- Needed: a side guard that keeps stones out of a crawler's seven track rollers. One stands on each side of each track; 20 a year.
- Datum: y rearward from the sprocket axis, z up from the ground.
- It hangs from the track frame's bottom bar, z 370 to 400, y −3,320 to −470.
- Rollers at y −2,540, −2,220, −1,900, −1,555, −1,210, −890 and −570, axles at z 319. Their flanges reach down to z 191.
- On a track's outer side, the axle oil plugs face the guard and must be reached with it in place.
- Five cross ties join the two guards of a track, at z 280 and y −2,380, −2,060, −1,727.5, −1,382.5 and −1,050, each with an M20 bolt.
- Cover plates, outer side only, at y −2,735 and −705: two M16 bolts each, z 265 ± 32.
- Track shoes run below, with nuts up to z 134.
- Rocks push it sideways; it carries no machine weight.

The guard has to cover the rollers and still let a mechanic reach them. I cut it from 12 mm S355 plate by laser, flat, and weld it along the bottom bar.

Its lower edge is at z 185. That is 6 mm below the flanges of all seven rollers and 51 mm above the track nuts. The front end slopes up, the rear end stands upright, and both lower corners have 60 mm radii.

The lower edge runs level to the rear end at y −435, 7 mm behind the last roller's flange. A rear slope from y −620 to an end at y −470, flush with the bar's, would leave that roller partly bare: the flange would stand out up to 34 mm below the slope and 28 mm behind the plate's end.

Above z 370 the rear end is cut back to the end of the bar. The inner guard passes the sprocket's teeth when the track frame is slid on sideways: a square corner would clear them by only 4 mm, this one clears them by 18 mm.

Each roller has a window from z 255 to 362, round its axle, for the oil plug. The windows are 250 mm wide at the top and narrow downward; the last is 150 mm, because the plate ends behind it. The narrowing leaves wide webs between them: at least 130 mm at the height of the ties, where a 22 mm hole takes the tie's bolt. The ties brace the long lower edge against rocks, which the weld at the top alone would not.

The cover plates bolt into tapped M16 holes, so no nuts sit beside the rollers.

The model, in build123d:

```python
"""Roller guard."""

import math
from build123d import *

SIDES = (1, -1)  # left, right


def polar(r, angle, at=(0, 0)):
    return at[0] + r * math.cos(math.radians(angle)), at[1] + r * math.sin(math.radians(angle))


def heading(a, b):
    return math.degrees(math.atan2(b[1] - a[1], b[0] - a[0]))


def grid(across, along):
    return [(a, b) for a in across for b in along]


def shifted(points, by):
    return [(p[0] + by[0], p[1] + by[1], *p[2:]) for p in points]


def pair(*sizes):
    return [s * size for s in SIDES for size in sizes]


CLEAR = {3: 3.4, 5: 5.5, 6: 6.6, 8: 9, 10: 11, 12: 13.5, 16: 17.5, 20: 22, 24: 26}  # ISO 273 medium
ROLLER_Y = (-2540, -2220, -1900, -1555, -1210, -890, -570)
GUARD_TIES = [((a + b) / 2, 280) for a, b in zip(ROLLER_Y, ROLLER_Y[1:-1])]
BEAM_LOW = 400
ROLLER_GUARD_T = 12
SPLICE_AT = grid((-2735, -705), [265])
SPLICE_BOLTS = grid([0], pair(32))
HORN_FRONT = -3320


def side(x=0):
    """Sketch in (y, z); extrudes to the left."""
    return Plane.YZ.offset(x)


def closed(plane, corners):
    """The face inside a row of corners, each one point or the three points of an arc."""
    edges = []
    for corner, following in zip(corners, corners[1:] + corners[:1]):
        if len(corner) == 3:
            edges.append(Edge.make_three_point_arc(*corner))
        if math.dist(corner[-1], following[0]) > 1e-6:
            edges.append(Edge.make_line(corner[-1], following[0]))
    face = Face(Wire(edges))
    return plane.location * (face if face.normal_at().Z > 0 else -face)


def turn_at(a, b, c):
    return (heading(b, c) - heading(a, b) + 180) % 360 - 180


def outline(plane, points):
    """A polygon; a third number rounds that corner."""
    corners = []
    for a, b, c in zip(points[-1:] + points[:-1], points, points[1:] + points[:1]):
        r, turn, way = b[2] if len(b) > 2 else 0, turn_at(a, b, c), heading(a, b)
        inward = math.copysign(90, turn)
        centre = polar(r, way + inward, polar(-r * math.tan(math.radians(abs(turn) / 2)), way, b))
        corners.append([polar(r, way - inward + turn * k / 2, centre) for k in range(3)] if r else [b[:2]])
    return closed(plane, corners)


def disc(plane, d, bore=0, at=(0, 0)):
    return plane.location * Pos(*at) * Face(Wire.make_circle(d / 2), [Wire.make_circle(bore / 2)] if bore else [])


def boss(plane, points, d, height, mode=Mode.ADD):
    extrude([disc(plane, d, at=p[:2]) for p in points], height, dir=plane.z_dir, mode=mode)


def holes(plane, points, d, depth=None):
    """Through holes, or holes `depth` deep against the plane's normal."""
    boss(plane if depth else plane.offset(9000), points, d, -(depth or 18000), Mode.SUBTRACT)


def cut_out(plane, points, reach=9000):
    extrude(outline(plane, points), reach, both=True, mode=Mode.SUBTRACT)


with BuildPart() as piece:
    # the rear end covers the last roller's flange; its top corner is cut back to pass the sprocket
    extrude(outline(side(), [(HORN_FRONT, BEAM_LOW), (HORN_FRONT + 170, 185, 60), (-435, 185, 60), (-435, 370), (-470, BEAM_LOW)]), ROLLER_GUARD_T)
    for y in ROLLER_Y:
        half = 125 if y < ROLLER_Y[-1] else 75
        cut_out(side(), [(y - half + 40, 255, 20), (y + half - 40, 255, 20), (y + half, 362, 10), (y - half, 362, 10)])
    holes(side(), GUARD_TIES, CLEAR[20])
    holes(side(), [p for at in SPLICE_AT for p in shifted(SPLICE_BOLTS, at)], 16)

result = piece.part
```
